Needed: the joint between a piston rod and the slide pin of a clamp linkage, 3,000 a year. Datum: the pin's axis, with the rod below.
- It works between two plates 15.9 mm apart.
- A hardened bush for the pin, 15.92 mm outside and 7.5 mm long, is pressed in at mid-gap.
- On each side of it a link turns on the same pin. The links are 3.85 mm thick, with eyes of 11 mm radius.
- The rod's shoulder seats 39 mm below the pin. Above it the rod has a 2 mm relief groove and 10 mm of 3/8-24 thread, then an 8.2 mm tip to 21 mm. The tip has a ring groove, 5.6 mm in diameter and 3.6 mm wide, centred 17 mm above the shoulder.
- A 3 × 14 mm spring pin through that groove must stop the rod unscrewing.
- A swinging arm leaves 12 mm of room around the pin.
- Thrust is 1.2 kN.

The gap decides the thickness. Two links take 7.7 mm of 15.9 mm, so the tongue between them is also 7.7 mm and 0.5 mm is left as side play. From 13 mm below the pin, clear of the links' 11 mm eyes, the body widens to 15 mm to hold the thread.

A width of 22 mm with a round top stays within 11 mm of the pin and leaves 3 mm of wall around the 15.875 mm bush seat. C45 bright flat bar is sawn to length, milled at the tongue, drilled and tapped, with no tooling to pay for.

The thread is 14 mm deep, with an 8.5 mm hole on to 22.5 mm for the rod's tip. The locking pin's hole lies 4.5 mm off the axis, so the pin passes 0.2 mm from the groove's floor and blocks the tip beyond it. That hole breaks into the side of the rod's hole, so it is drilled first, while the metal is solid and cannot push the drill aside.

The model, in build123d:

```python
"""Rod end."""

from math import radians, tan
from build123d import *

STEM_D = 9.53
STEM_DRILL = 8.5
DRILL_POINT = 140
EDGE = 0.3  # chamfer at the mouths of holes
LINK_W = 22
TONGUE_T = 7.7
BUSH_SEAT = 15.875
ROD_END_L, ROD_END_T, ROD_END_STEP = 39, 15, 13
ROD_END_THREAD, ROD_END_DEPTH = 14, 22.5
LOCK_PIN_D = 3
LOCK_PIN_AT = 17
LOCK_GROOVE_D = 5.6
LOCK_PIN_X = (LOCK_GROOVE_D + LOCK_PIN_D) / 2 + 0.2


class Turned(BasePartObject):
    """A section of (radius, z) points, revolved about z."""

    def __init__(self, *points, mode=Mode.ADD):
        section = Face(Wire.make_polygon([(r, 0, z) for r, z in points]))
        super().__init__(Solid.revolve(section, 360, Axis.Z), mode=mode)


class Drilled(Turned):
    """A hole down from z = 0, with a chamfered mouth and the drill's point or a flat floor."""

    def __init__(self, d, depth, mouth=0, flat=False):
        r = d / 2
        top = [(r + mouth, 0), (r, -mouth)] if mouth else [(r, 0)]
        point = 0 if flat else r / tan(radians(DRILL_POINT / 2))
        super().__init__((0, 0), *top, (r, -depth), (0, -depth - point), mode=Mode.SUBTRACT)


def rod_end_outline():
    with BuildSketch() as outline:
        Rectangle(LINK_W, ROD_END_L, align=(Align.CENTER, Align.MAX))
        Circle(LINK_W / 2)
    return outline.sketch


outline = rod_end_outline()
with BuildPart() as end:
    extrude(outline, amount=ROD_END_T / 2, both=True)
    # tongue between the links
    with Locations(*[(0, -ROD_END_STEP, z * (TONGUE_T + ROD_END_T) / 2) for z in (-1, 1)]):
        Box(2 * LINK_W, ROD_END_L, ROD_END_T, align=(Align.CENTER, Align.MIN, Align.CENTER), mode=Mode.SUBTRACT)
    with Locations((0, 0, TONGUE_T / 2)):
        Drilled(BUSH_SEAT, TONGUE_T, EDGE)
    with Locations(Plane.XZ.offset(ROD_END_L)):
        Drilled(STEM_D, ROD_END_THREAD, EDGE, flat=True)
        Drilled(STEM_DRILL, ROD_END_DEPTH)
    with Locations((LOCK_PIN_X, LOCK_PIN_AT - ROD_END_L, ROD_END_T / 2)):
        Drilled(LOCK_PIN_D, ROD_END_T, EDGE)

result = end.part
```
